- Two bosses hold the ends of a fixed pin on which a cart's drive beam rocks; 60 a year.
- Datum: the pin's axis, lengths from the beam's middle plane.
- Pin: 79.95 mm across. The beam's bush flanges end at ±128.4 and need a little end play.
- Each boss is welded into a 20 mm plate from 134 to 154 and a 12 mm plate from 154 to 166. Both plates are cut to suit it.
- A 10 mm keeper plate lies on one boss's outer face, with M10 screws 52 below the axis and 25 to each side. Either boss may get it.
- Load on each: 86 kN upward, with 171 kN sideways in opposite directions when the drives turn the cart. The drives also push up to 48 kN along the axis against one inner face.
- The deck is 159 mm above the axis.

Upward and sideways loads combine to √(86² + 171²) = 191 kN. On a bore of 80 mm and a length of 50 mm that presses with 48 MPa, which S355 bears easily, and this steel welds well to the frame. The pin doesn't turn here, so no bush is needed.

The 50 mm run from 129 to 179. They pass through both plates and leave 5 mm inside and 13 mm outside for welds. The inner face stays 0.6 mm from the bush flange and takes the push along the axis.

The outside diameter of 148 mm comes from the keeper screws. They sit 58 mm from the axis, and 11 mm of steel remains outside their threads. The threads are 20 mm deep and blind. Both bosses have them, so there is one part for both ends.

Welding pulls the plates out of line. The boss is therefore turned with stock, then bored in line with its partner, faced and tapped in the finished frame.

CAD program (build123d, mm):

```python
"""Pivot boss. The pin's axis is Z and +Y is up; z = 0 is the inner face, 129 mm from the beam's middle plane, and +Z points outward."""

from build123d import *

TAP_DRILL = {3: 2.5, 4: 3.3, 5: 4.2, 6: 5.0, 8: 6.8, 10: 8.5, 12: 10.2, 16: 14.0, 20: 17.5}
RUN_OUT = 5  # drilled depth under a blind thread
PIN_D = 80
BOSS_D = 148
BOSS_L = 50
KEEPER_SCREWS = ((-25, -52), (25, -52))
BOSS = [(PIN_D, 0, 1), (BOSS_D, 0, 1), (BOSS_D, BOSS_L, 1), (PIN_D, BOSS_L, 1)]


def chamfered(corners):
    """A half section as (radius, place), with each chamfer as two points."""
    points, out = [Vector(c[0] / 2, c[1]) for c in corners], []
    for k, (corner, point) in enumerate(zip(corners, points)):
        neighbours = (points[k - 1], points[(k + 1) % len(points)])
        out += [point + (n - point).normalized() * corner[2] for n in neighbours] if len(corner) > 2 else [point]
    return [(p.X, p.Y) for p in out]


def outline(*points, mode=Mode.ADD):
    area = sum(a[0] * b[1] - a[1] * b[0] for a, b in zip(points, points[1:] + points[:1]))
    Polygon(*(points if area > 0 else points[::-1]), align=None, mode=mode)


def blind_threads(plane, points, size, depth):
    with Locations(*[plane.location * Pos(p) for p in points]):
        Cylinder(size / 2, depth, align=(Align.CENTER, Align.CENTER, Align.MAX), mode=Mode.SUBTRACT)
        Cylinder(TAP_DRILL[size] / 2, depth + RUN_OUT, align=(Align.CENTER, Align.CENTER, Align.MAX), mode=Mode.SUBTRACT)


def half_section(corners):
    with BuildSketch(Plane.XZ) as section:
        outline(*chamfered(corners))
    return section.sketch


with BuildPart() as boss:
    revolve(half_section(BOSS), Axis.Z)
    blind_threads(Plane.XY.offset(BOSS_L), KEEPER_SCREWS, 10, 20)

result = boss.part
```
